A work light with a built-in camera, 0.2 kg, has to stand on the roof of a truck's console and keep its direction while the truck shakes. Its body is 68 mm wide and reaches 16 mm below its own axis, which must lie 36 mm above the roof; each side has three M4 threads, 9 mm apart in an upright row with the middle one on the axis. The roof is 2 mm sheet with two 4.5 mm holes, 40 mm apart across, and a cable grommet 16 mm wide is centred 26 mm from their line. One is needed per truck, 150 a year.

The camera has threads in both sides, so a U that grips it between two cheeks holds it best. The U is 68 mm wide inside, the same as the camera, and is laser-cut from 2 mm S235 and folded twice.

Each cheek has three 4.5 mm holes at 27, 36 and 45 mm above the roof. With three screws in a row the camera can't nod, as it could on one. The price is that its angle can't be adjusted.

The cheeks are 52 mm high, which leaves 7 mm from the top hole's centre to the edge. Between the floor of the U and the camera there are 18 mm, enough for the heads of the two roof screws.

The strip is 26 mm wide, so its edge lies 13 mm from the screws' line. The grommet begins at 18 mm, and the cable rises freely beside the bracket. The part is powder-coated.

The model, in CadQuery:

```python
"""Camera bracket."""

import cadquery as cq

CLEAR = {3: 3.4, 4: 4.5, 5: 5.5, 6: 6.6, 8: 9, 10: 11, 12: 13.5, 16: 17.5, 20: 22}
CONSOLE_T = 2
CAMERA_RISE = 36
CAMERA_W = 68
CAMERA_PITCH = 9
CAMERA_SCREWS = [(0, k * CAMERA_PITCH) for k in (-1, 0, 1)]

half, top = CAMERA_W / 2 + CONSOLE_T, CAMERA_RISE + CAMERA_PITCH + 7

inside = (
    cq.Workplane("XY", origin=(0, 0, CONSOLE_T))
    .box(CAMERA_W, 26, top - CONSOLE_T, centered=(True, True, False))
    .edges("|Y and <Z")
    .fillet(2)
)
base_holes = (
    cq.Workplane("XY")
    .pushPoints([(-20, 0), (20, 0)])
    .circle(CLEAR[4] / 2)
    .extrude(CONSOLE_T)
)
camera_holes = (
    cq.Workplane("YZ", origin=(-half, 0, CAMERA_RISE))
    .pushPoints(CAMERA_SCREWS)
    .circle(CLEAR[4] / 2)
    .extrude(2 * half)
)

result = (
    cq.Workplane("XY")
    .box(2 * half, 26, top, centered=(True, True, False))
    .edges("|Y and <Z")
    .fillet(2 + CONSOLE_T)
    .cut(inside)
    .cut(base_holes)
    .cut(camera_holes)
)
```
